Design the short shaft that turns one scrubbing roller of a floor-cleaning robot. Take the inner face of the first bearing as zero. Two 6001 bearings (12 × 28 × 8 mm) sit side by side from 0 to 16 mm. A toothed pulley follows from 16 to 32.5 mm, with its belt's middle at 26 mm; its D-shaped bore is 12.04 mm across, and from 20.5 mm on it has a flat 5.03 mm from the axis. On the other side a plastic driver begins at -8 mm; its bore is 10 mm across and 21.5 mm deep, with two flats 7 mm apart over the last 13 mm. An M4 screw at each end holds pulley and driver.

The roller takes 1.4 N m at 960 rpm, and 3.5 N m when it jams. The belt pulls sideways with up to 200 N. Detergent gets everywhere. Each robot has two, so 3,000 a year.

Bearings and pulley fix the main diameter at 12 mm, and it is ample: 200 N acting 14 mm beyond the middle of the outer bearing is 2.8 N m, or about 16 MPa. I choose 303 because it resists detergent and turns well.

A collar 15.4 mm across, between 0 and -8 mm, is the shoulder for the bearings on one side and for the driver on the other. It stays below the bearing's inner ring, so it can't rub on the seal. The seat is a few microns over 12 mm for a light press fit. The shaft ends 0.3 mm inside the pulley, so the end screw's washer clamps the pulley and not the shaft.

A single flat drives the pulley. The driver gets two, 14 mm long, because plastic needs the area: over the 13 mm that bear, a jam presses it with about 32 MPa, which a tough engineering plastic can take. The flats are milled after turning, and both ends are tapped M4, 11 mm deep.

The part in OpenSCAD (millimetres):

```openscad
// Roller shaft. It lies along z, with the pulley's end up; the first bearing's inner face, the brief's zero, is at z = 3.5.

$fn = 96;
eps = 0.01;

PITCH = 0.7;  // M4
SHAFT = [[0, -26], [4.5, -26], [5, -25.5], [5, -4.5], [7.7, -4.5], [7.7, 3.5], [6.004, 3.5], [6.004, 35.2], [5.5, 35.7], [0, 35.7]];
// height over the axis, from, to
DRIVER_FLAT = [3.5, -26 - eps, -12];
PULLEY_FLAT = [5, 22, 35.7 + eps];
SHAFT_TAP = [11, 14];  // depths of thread and hole


// Cuts a flat on the +y side.
module flat(f) {
    translate([-10, f[0], f[1]])
        cube([20, 9 - f[0], f[2] - f[1]]);
}

// Blind tapped hole that goes down from the origin; the drill's point is left out
module blind_hole(d, thread, depth) {
    core = d - PITCH;
    translate([0, 0, -thread])
        cylinder(d = d, h = thread + eps);
    translate([0, 0, -depth])
        cylinder(d = core, h = depth);
}


difference() {
    rotate_extrude()
        polygon(SHAFT);

    flat(DRIVER_FLAT);
    flat(PULLEY_FLAT);
    mirror([0, 1, 0])
        flat(DRIVER_FLAT);

    translate([0, 0, SHAFT[0][1]])
        rotate([180, 0, 0])
            blind_hole(4, SHAFT_TAP[0], SHAFT_TAP[1]);
    translate([0, 0, SHAFT[len(SHAFT) - 1][1]])
        blind_hole(4, SHAFT_TAP[0], SHAFT_TAP[1]);
}
```
